On the side of a battery vehicle two copper strips meet a charger's sprung contacts at 58 V and 30 A, and an insulating mount must hold them on the painted steel panel; 200 are needed a year. The strips are 70 x 14 x 4.76, lie lengthwise with their middles 15 above and below the mount's centre, and each has M4 screws at ±26 and a 9 mm copper post at its middle that leads the current inside. Round the same centre the panel has a 72 x 46 opening and four M4 holes at (±35, ±31), and the strips must stand proud, so that the charger's contacts wipe only copper.

Copper has to stay clear of the panel and of the other strip. The block covers the opening with a rim, and the posts and strip screws come out behind it inside the opening. Between the two strips' pockets 15.6 mm of insulator remains.

Each strip lies in a pocket 3 deep with 0.2 of play all round, which takes the wiping force off its screws. The strip still stands 1.8 proud. At 8 thick the block keeps 5 mm of floor under it.

Holes of 9.5 let the posts pass without touching. The four panel screws are countersunk, so their heads stay below the contacts' path.

Acetal insulates, takes up hardly any water and cuts cleanly. Pockets rule out a plain laser blank, so the block is routed from plate, all from one side. It measures 86 x 76, with 5 mm corners.

The part in build123d (millimetres):

```python
"""Charging block. Back on z = 0; x runs along the vehicle and y up."""

from build123d import *

CLEARANCE = {3: 3.4, 4: 4.5, 5: 5.5, 6: 6.6, 8: 9, 10: 11}  # ISO 273 medium
SIDES = (1, -1)
CHARGE_Z, CHARGE_BLOCK, CHARGE_STRIP, CHARGE_PITCH, CHARGE_T = 163, (86, 76), (70, 14), 30, 8
CHARGE_R, CHARGE_POCKET, STRIP_SCREW = 5, 3, 26
STRIP_POCKET = (CHARGE_STRIP[0] + 0.4, CHARGE_STRIP[1] + 0.4, 4.2)
POST_HOLE = 9.5


def four(a, b):
    return [(i * a, j * b) for i in SIDES for j in SIDES]


def holes(d, points):
    """Round holes in the sketch that is being drawn."""
    with Locations(*points):
        Circle(d / 2, mode=Mode.SUBTRACT)


CHARGE_SCREWS = [(y, CHARGE_Z + z) for y, z in four(CHARGE_BLOCK[0] / 2 - 8, CHARGE_BLOCK[1] / 2 - 7)]

with BuildPart() as block:
    with BuildSketch():
        RectangleRounded(*CHARGE_BLOCK, CHARGE_R)
        holes(CLEARANCE[4], four(STRIP_SCREW, CHARGE_PITCH / 2))
        holes(POST_HOLE, [(0, end * CHARGE_PITCH / 2) for end in SIDES])
    extrude(amount=CHARGE_T)
    with BuildSketch(Plane.XY.offset(CHARGE_T)):
        with GridLocations(1, CHARGE_PITCH, 1, 2):
            RectangleRounded(*STRIP_POCKET)
    extrude(amount=-CHARGE_POCKET, mode=Mode.SUBTRACT)
    with Locations(*[(y, z - CHARGE_Z, CHARGE_T) for y, z in CHARGE_SCREWS]):
        CounterSinkHole(CLEARANCE[4] / 2, 1.12 * 4, counter_sink_angle=90)

result = block.part
```
